Design the fixed post on which a 220 g camera ball pans, together with the gear that its motor climbs round. Heights are from the top of the base deck, radii from the pan axis.

- Bearing: 15 mm bore, from 2.3 to 7.3 mm height; inner ring 17.9 mm outside.
- Deck: 1.3 mm thick, reachable from below, with a key 1.6 mm wide and 1.4 mm high, 7 mm behind the axis. Its collar, 15.2 mm inside and 2.3 mm high, surrounds the post's foot and carries the bearing's inner ring from below.
- Motor pinion: 16 teeth, module 0.5, shifted out 0.2 mm, at 18.6 mm radius, which includes 0.1 mm of room. Its teeth span 8.5 to 13.1 mm height, with a collar above.
- Bearing retainer: top at 8.1 mm; its screw heads reach in to 15.5 mm radius.
- A cable plug, 10 by 2.6 mm, must pass through the middle.

Loads: 0.062 N m from the drive; from bumps, 20 N sideways and, as the ball tips onto a stop at 23 mm radius, up to 66 N pulling upward. Greased, indoors, any attitude. 50,000 a year.

Gear and bearing seat belong in one piece, so that the teeth run true to the bearing. I mould it in acetal, which suits greased teeth.

The centre distance of 18.5 mm plus room calls for 74 teeth in all, so the gear has 58, shifted in by 0.2 mm to match the pinion. Its tip radius is 14.8 mm, 0.7 mm inside the screw heads. It is 3.8 mm wide, but a dish leaves a 1.6 mm web and a rim of about the same thickness, so it cools evenly.

The seat is 14.9 mm across, with six crush ribs that centre the bearing whatever the scatter. A 17.5 mm shoulder bears on the inner ring only.

The bore is 11.6 mm. Three screw bosses stand inside it and leave a 3.6 mm lane for the plug. Screws from below take the upward pull, about 22 N each, and a slot over the deck's key takes the torque.

The model, in CadQuery:

```python
"""Spindle. Its z = 0 lies 9.5 mm below the deck's top, and +y points to the rear."""

from math import acos, cos, degrees, pi, radians, sin, tan
import cadquery as cq

DRAFT = 0.5
LEAD_IN = 0.3
PLAY = 0.1
CRUSH, CRUSH_RIB, CRUSH_RIBS = 0.2, 1.2, 6  # interference, width and count of the ribs that centre the bearing
PILOT = 1.6
BOSS = 4.4
DECK_TOP = 9.5
HUB_R, KEY_W, KEY_H, KEY_TURN = 8.75, 1.6, 1.4, 90
BEARING_BORE = 15
BEARING_W = 5
BEARING_Z = 11.8
BEARING_TOP = BEARING_Z + BEARING_W
SPINDLE_BORE, SPINDLE_SCREW_R, SPINDLE_SCREW_TURN = 11.6, 5.2, 30
GEAR_Z, GEAR_W, GEAR_WEB, GEAR_DISH = 18.2, 3.8, 1.6, 12
MODULE = 0.5
PRESSURE_ANGLE = 20
BACKLASH = 0.1
PAN_TEETH = 58
PAN_SHIFT = 0.4
PAN_MOTOR_TURN = 46


def polar(radius, angle):
    return radius * cos(radians(angle)), radius * sin(radians(angle))


def lean(height, draft=DRAFT):
    return abs(height) * tan(radians(draft))


def boss(d, root, tip, draft=DRAFT, points=((0, 0),)):
    """Drafted round bosses, or the cores of holes: d across at the tip, wider toward the root."""
    cone = cq.Solid.makeCone(
        d / 2 + lean(tip - root, draft), d / 2, abs(tip - root), cq.Vector(0, 0, root), cq.Vector(0, 0, tip - root)
    )
    return cq.Workplane("XY").pushPoints(list(points)).eachpoint(lambda loc: cone.moved(loc))


def pilot_hole(d, entry, end, points):
    """Drafted holes for thread-forming screws, d across at half their depth."""
    return boss(d - lean(end - entry), entry, end, points=points)


def gear(count, z, width, phase=0, shift=0):
    """A gear with involute teeth."""
    pitch = MODULE * count / 2
    middle, thick = pitch + shift * MODULE, MODULE * (pi / 2 + 2 * shift * tan(radians(PRESSURE_ANGLE))) - BACKLASH / 2
    base, root, tip = pitch * cos(radians(PRESSURE_ANGLE)), middle - 1.25 * MODULE, middle + MODULE

    def involute(r):
        angle = acos(min(base / r, 1))
        return tan(angle) - angle

    def half(r):
        return degrees(thick / (2 * pitch) + involute(pitch) - involute(r))

    def corner(r, number, side):
        return polar(r, phase + 360 * number / count + side * half(r))

    profile = cq.Workplane("XY", origin=(0, 0, z)).moveTo(*corner(root, -1, 1))
    for number in range(count):
        profile = (
            profile.lineTo(*corner(root, number, -1))
            .threePointArc(corner(middle, number, -1), corner(tip, number, -1))
            .lineTo(*corner(tip, number, 1))
            .threePointArc(corner(middle, number, 1), corner(root, number, 1))
        )
    return profile.close().extrude(width)


SPINDLE_SCREWS = [polar(SPINDLE_SCREW_R, SPINDLE_SCREW_TURN + 120 * k) for k in range(3)]

seat_r, top = (BEARING_BORE - PLAY) / 2, GEAR_Z + GEAR_W

hub = (
    cq.Workplane("XZ")
    .polyline([
        (0, DECK_TOP),
        (seat_r - LEAD_IN, DECK_TOP),
        (seat_r, DECK_TOP + LEAD_IN),
        (seat_r, BEARING_TOP),
        (HUB_R, BEARING_TOP),
        (HUB_R + PLAY, GEAR_Z),
        (0, GEAR_Z),
    ])
    .close()
    .revolve(360, (0, 0, 0), (0, 1, 0))
)

# They centre the bearing's ring.
crush_ribs = (
    cq.Workplane("XY", origin=(0, 0, BEARING_Z))
    .polarArray((BEARING_BORE + CRUSH - CRUSH_RIB) / 2, 0, 360, CRUSH_RIBS)
    .circle(CRUSH_RIB / 2)
    .extrude(BEARING_W)
    .faces("<Z")
    .edges()
    .chamfer(LEAD_IN)
)

key = (
    cq.Workplane("XY")
    .box(3, KEY_W + PLAY, KEY_H + 2 * PLAY, centered=(True, True, False))
    .translate((seat_r - 1, 0, DECK_TOP))
    .rotate((0, 0, 0), (0, 0, 1), KEY_TURN)
)

result = (
    gear(PAN_TEETH, GEAR_Z, GEAR_W, PAN_MOTOR_TURN, -PAN_SHIFT)
    .union(hub)
    .union(crush_ribs)
    .cut(boss(2 * GEAR_DISH, top, GEAR_Z + GEAR_WEB, 3))
    .cut(boss(SPINDLE_BORE, top, DECK_TOP))
    .union(boss(BOSS - 0.4, DECK_TOP, GEAR_Z + GEAR_WEB, points=SPINDLE_SCREWS))
    .cut(pilot_hole(PILOT, top, DECK_TOP, SPINDLE_SCREWS))
    .cut(key)
)
```
